A lithium pouch cell slides by hand into the bay under a small quadcopter, and nothing yet stops it rattling or slipping out. Please design the part that does, fixed to the bay's ceiling.

The ceiling is flat over 24 mm across and 25 mm along the slide. Cells are 25 mm wide and 9 to 10 mm thick, which leaves 1.5 to 2.5 mm above them. They weigh 19 g. Two M3 nuts, 6.4 mm over their corners, sit in the ceiling at (-3.6, ±7.1) from its centre, x across and y along; the soft pouch must not rub on them. The cell is swapped after each flight. 50 a year, room temperature.

The gap varies by 1 mm between cells, so the part has to be a spring. Soft foam, 3 mm thick, is squeezed 0.5 mm by the thinnest cell and 1.5 mm by the thickest. Its friction is estimated at 5 N or more, against 0.2 N of cell weight; that is still to be tested.

It sticks on one side only. The bare side lets the cell slide.

At 18 x 24 mm the pad lies within the ceiling's flat and reaches at least 1.7 mm beyond the nuts' corners, so the pouch doesn't touch them. It is cut from sheet, with 0.5 mm corners.

The part in CadQuery (millimetres):

```python
"""Cell pad."""

import cadquery as cq

PAD_CORNER_R = 0.5
CELL_PAD_W, CELL_PAD_L, CELL_PAD_T = 18, 24, 3

result = (
    cq.Workplane("XY")
    .rect(CELL_PAD_W, CELL_PAD_L)
    .extrude(CELL_PAD_T)
    .edges("|Z")
    .fillet(PAD_CORNER_R)
)
```
